A wheel rocker on a mobile carrier must be cushioned at both ends of its 3° swing, with about 3 kN either way. Its steel pad, 10 mm thick with a 23 mm hole, lies with its underside 58 mm above the floor plate's top when level, and tilts about an axis 75 mm away and 103 mm above that top. The post stands in a 20.3 mm hole through the 8 mm floor plate and passes through the pad. It carries two polyurethane rings, 16 × 32 × 8 mm, one below and one above the pad, each with 3 mm of free play; a 32 mm washer with an M8 screw caps the upper ring. Yearly need: 400.

The stack above the plate fixes the heights: the lower ring must rest at 58 − 3 − 8 = 47 mm and the upper one end at 58 + 10 + 3 + 8 = 79 mm. So the post is 32 mm thick up to 47 mm, which supports the whole ring, and then a 16 mm neck up to 79 mm.

The neck leaves 3.5 mm all round in the pad's hole. The pad shifts about 2 mm sideways at 3°, so it doesn't touch. An M8 thread 15 mm deep in the top holds the washer. Round that thread the neck has about 150 mm² of steel, and 3 kN gives 20 MPa.

A 20 mm spigot, 8 mm long, locates the post in the floor plate, and the shoulder above it takes the downward push. I turn it from S355 bar because it's welded to a frame of the same steel.

CAD program (build123d, mm):

```python
"""Stop post."""

from build123d import *

PITCH = {3: 0.5, 4: 0.7, 5: 0.8, 6: 1, 8: 1.25}
LEAD_IN = 0.5
END_THREAD = (8, 15)
BASE_Z = 24
BASE_T = 8
FLOOR = BASE_Z + BASE_T
CASTER_H = 90
PAD_T = 10
STOP_D = 32
STOP_NECK_D = 16
STOP_SPIGOT_D = 20
STOP_GAP = 3
STOP_RING = 8
STOP_LOW, STOP_HIGH = CASTER_H - STOP_GAP - STOP_RING, CASTER_H + PAD_T + STOP_GAP + STOP_RING
UP = (0, 0, 1)
DOWN = (0, 0, -1)
REAR = (1, 0, 0)
CUT = Mode.SUBTRACT


def at(point, way=UP, x_dir=None):
    """A place at point whose z points along way."""
    return Location(Plane(point, x_dir=x_dir or (REAR if abs(way[0]) < 0.5 else (0, 1, 0)), z_dir=way))


def peg(d, length, start, way, mode=Mode.ADD):
    with Locations(at(start, way)):
        Cylinder(d / 2, length, align=(Align.CENTER, Align.CENTER, Align.MIN), mode=mode)


def half_section(points):
    """The half section of a round piece, from (diameter, z) corners."""
    with BuildSketch(Plane.XZ) as sketch:
        Polygon(*[(d / 2, z) for d, z in points], align=None)
    return sketch.sketch


def turn(points, mode=Mode.ADD):
    revolve(half_section(points), Axis.Z, mode=mode)


def blind(d, depth, start, way):
    """A drilled hole that ends in the drill's point."""
    peg(d, depth, start, way, CUT)
    with Locations(at(Vector(start) + Vector(way) * depth, way)):
        Cone(d / 2, 0, 0.3 * d, align=(Align.CENTER, Align.CENTER, Align.MIN), mode=CUT)


def tapped(m, depth, start, way):
    """A blind thread, drilled three pitches deeper."""
    peg(m, depth, start, way, CUT)
    blind(m - PITCH[m], depth + 3 * PITCH[m], start, way)


c, low, high = LEAD_IN, STOP_LOW - FLOOR, STOP_HIGH - FLOOR
with BuildPart() as part:
    turn([(0, -BASE_T), (STOP_SPIGOT_D - 4 * c, -BASE_T), (STOP_SPIGOT_D, 2 * c - BASE_T), (STOP_SPIGOT_D, 0), (STOP_D, 0), (STOP_D, low),
          (STOP_NECK_D, low), (STOP_NECK_D, high - c), (STOP_NECK_D - 2 * c, high), (0, high)])
    tapped(*END_THREAD, (0, 0, high), DOWN)

result = part.part
```
